A gearmotor lies on a robot car's 1.6 mm circuit board and has to be held there. Datum: the board's top, under the motor's axis, at the middle of the board's hole pair. Outboard is toward the wheel.

- Motor can: 12 wide, 10 high, flat top and bottom, sides rounded to R6. With its end cap it runs from 10.3 inboard to 4.7 outboard.
- Open gearbox beyond it, also 10 high: plates at 4.7 to 5.5 and 7.9 to 8.7. Between them it is free for 1.2 below the top, within 1.8 of the axis.
- Board holes: two of 2.2 at ±10 across the axis; two of 1.6, 2.6 inboard, at ±7.3.
- The wheel, 17 outboard, can push up with 22 N. It is pushed on and pulled off along the axis.
- The motor must sit without rattle despite its tolerances.
- 6,000 a year.

The wheel's push tips the motor about its inner end, so the clamp must hold down 22 × 27.3 / 10.3 = 58 N. I mould a saddle in ABS, open below so that its seat draws from the core.

Its feet sit solidly on the board, so tightening the screws doesn't squeeze the motor. Two 0.4 mm ribs in the seat do the gripping: the can crushes them by 0.08 mm at its shoulders, which takes up tolerance. The roof is 1.9 mm thick. With 29 N on each shoulder it sees about 16 MPa, against some 40 for ABS.

M2 screws come up from below into nuts wedged in tapered pockets in the ears, which leave 2.4 mm of plastic under each nut. Two 1.5 mm pegs set the clamp square. A tongue reaches over the gearbox, and its tooth, 2 mm long and 1 deep, drops between the plates and holds the motor when the wheel is pushed on or pulled off.

CAD program (CadQuery, mm):

```python
"""Motor clamp. Stands on the board at z = 0, with the motor's shaft toward +x. The screws draw its feet down solid, and only the ribs in its seat give."""

import math
import cadquery as cq

SIDES = (1, -1)  # left, right
DRAFT = 1
MOTOR_W, MOTOR_H, MOTOR_FACE_X = 12, 10, 39.7
GEARBOX_L = 9
PLATE_T = 0.8
MIDDLE_PLATE_Z = -5.8
CLAMP_X, CLAMP_W, CLAMP_SPAN, CLAMP_H, CLAMP_SCREWS = 26, 9, 16, 12.1, 20
CLAMP_EAR_D, CLAMP_EAR_H, CLAMP_NUT_FLOOR, CLAMP_BLEND, CLAMP_DRAFT = 7, 4.5, 2.4, 0.6, 2.2
NUT_TRAP, NUT_TRAP_DRAFT = 3.92, 3  # across the flats at its floor, where an ISO 4032 M2 nut wedges
SEAT_PLAY, SEAT_RIB_W, SEAT_RIBS, SEAT_CRUSH, SEAT_PINCH = 0.2, 0.4, 6.6, 0.08, 0.03  # two ribs in the seat press on the can's shoulders and pinch its sides
PEG_D = 1.5
PEG_L = 1.5
PEG_AT = (-2.6, 7.3)
TONGUE_W, TOOTH_W, TOOTH_H, TOOTH_PLAY = 8, 3.2, 1, 0.2  # the tooth between two gearbox plates that holds the motor lengthwise
TOOTH_XS = (MOTOR_FACE_X - GEARBOX_L + PLATE_T + TOOTH_PLAY - CLAMP_X, MOTOR_FACE_X + MIDDLE_PLATE_Z - TOOTH_PLAY - CLAMP_X)
TONGUE_L, TONGUE_Z = TOOTH_XS[1] + 0.5, MOTOR_H + SEAT_PLAY
M2_HOLE = 2.2


def mirrored(half):
    return half + [(-x, y) for x, y in reversed(half)]


def can_seat(side_play, shoulder_play):
    """The arch over the N20 can, on the board at y = 0: drafted sides, shoulders at 45 degrees and a roof."""
    lean, axis, roof = math.tan(math.radians(DRAFT)), MOTOR_H / 2, MOTOR_H + SEAT_PLAY
    foot = MOTOR_W / 2 + side_play + lean * axis
    shoulder = axis + (MOTOR_W / 2 + shoulder_play) * math.sqrt(2)
    knee = (shoulder - foot) / (1 - lean)
    corners = mirrored([(foot, 0), (shoulder - knee, knee), (shoulder - roof, roof)])
    return cq.Sketch().polygon(corners + corners[:1]).vertices("not <Y").fillet(2).reset()


def along_x(sketch, middle, length):
    """A sketch across the motor, extruded to a length about x = middle."""
    return cq.Workplane("YZ", origin=(middle - length / 2, 0, 0)).placeSketch(sketch).extrude(length)


seat, rib_seat = can_seat(SEAT_PLAY, SEAT_PLAY), can_seat(-SEAT_PINCH, -SEAT_CRUSH)

ears = (
    cq.Workplane("XY")
    .slot2D(CLAMP_SCREWS + CLAMP_EAR_D, CLAMP_EAR_D, 90)
    .extrude(CLAMP_EAR_H, taper=DRAFT)
)
tongue = (
    cq.Workplane("XY", origin=(TONGUE_L / 2, 0, TONGUE_Z))
    .rect(TONGUE_L, TONGUE_W)
    .extrude(CLAMP_H - TONGUE_Z, taper=CLAMP_DRAFT)
)
clamp = (
    cq.Workplane("XY")
    .rect(CLAMP_W, CLAMP_SPAN)
    .extrude(CLAMP_H, taper=CLAMP_DRAFT)
    .edges(">Z and |X")
    .fillet(CLAMP_BLEND)
    .union(ears)
    .edges("|X")
    .filter(lambda edge: abs(edge.Center().z - CLAMP_EAR_H) < 0.01)
    .fillet(CLAMP_BLEND)
    .union(tongue)
    .cut(along_x(seat, 0, 2 * CLAMP_W))  # seat of the N20 can
)

for end in SIDES:
    x = end * SEAT_RIBS / 2
    rib = along_x(seat, x, SEAT_RIB_W).cut(along_x(rib_seat, x, 2 * SEAT_RIB_W))
    clamp = clamp.union(rib)

tooth = (
    cq.Workplane("XY", origin=(sum(TOOTH_XS) / 2, 0, TONGUE_Z))
    .placeSketch(cq.Sketch().rect(TOOTH_XS[1] - TOOTH_XS[0], TOOTH_W).vertices().fillet(0.3).reset())
    .extrude(MOTOR_H - TOOTH_H - TONGUE_Z, taper=CLAMP_DRAFT)
)
pegs = (
    cq.Workplane("XY")
    .pushPoints([(PEG_AT[0], end * PEG_AT[1]) for end in SIDES])
    .circle(PEG_D / 2)
    .extrude(-PEG_L)
)
clamp = clamp.union(tooth).union(pegs).edges("<Z").chamfer(0.3)

trap_h = CLAMP_EAR_H + CLAMP_BLEND - CLAMP_NUT_FLOOR
trap_top = NUT_TRAP + 2 * trap_h * math.tan(math.radians(NUT_TRAP_DRAFT))
flats_to_corners = 1 / math.cos(math.radians(30))
for end in SIDES:
    nut_trap = (
        cq.Workplane("XY", origin=(0, end * CLAMP_SCREWS / 2, CLAMP_NUT_FLOOR))
        .polygon(6, NUT_TRAP * flats_to_corners)
        .workplane(offset=trap_h)
        .polygon(6, trap_top * flats_to_corners)
        .loft(ruled=True)
    )
    screw_hole = (
        cq.Workplane("XY", origin=(0, end * CLAMP_SCREWS / 2, 0))
        .circle(M2_HOLE / 2)
        .extrude(CLAMP_EAR_H)
    )
    clamp = clamp.cut(nut_trap).cut(screw_hole)

result = clamp
```
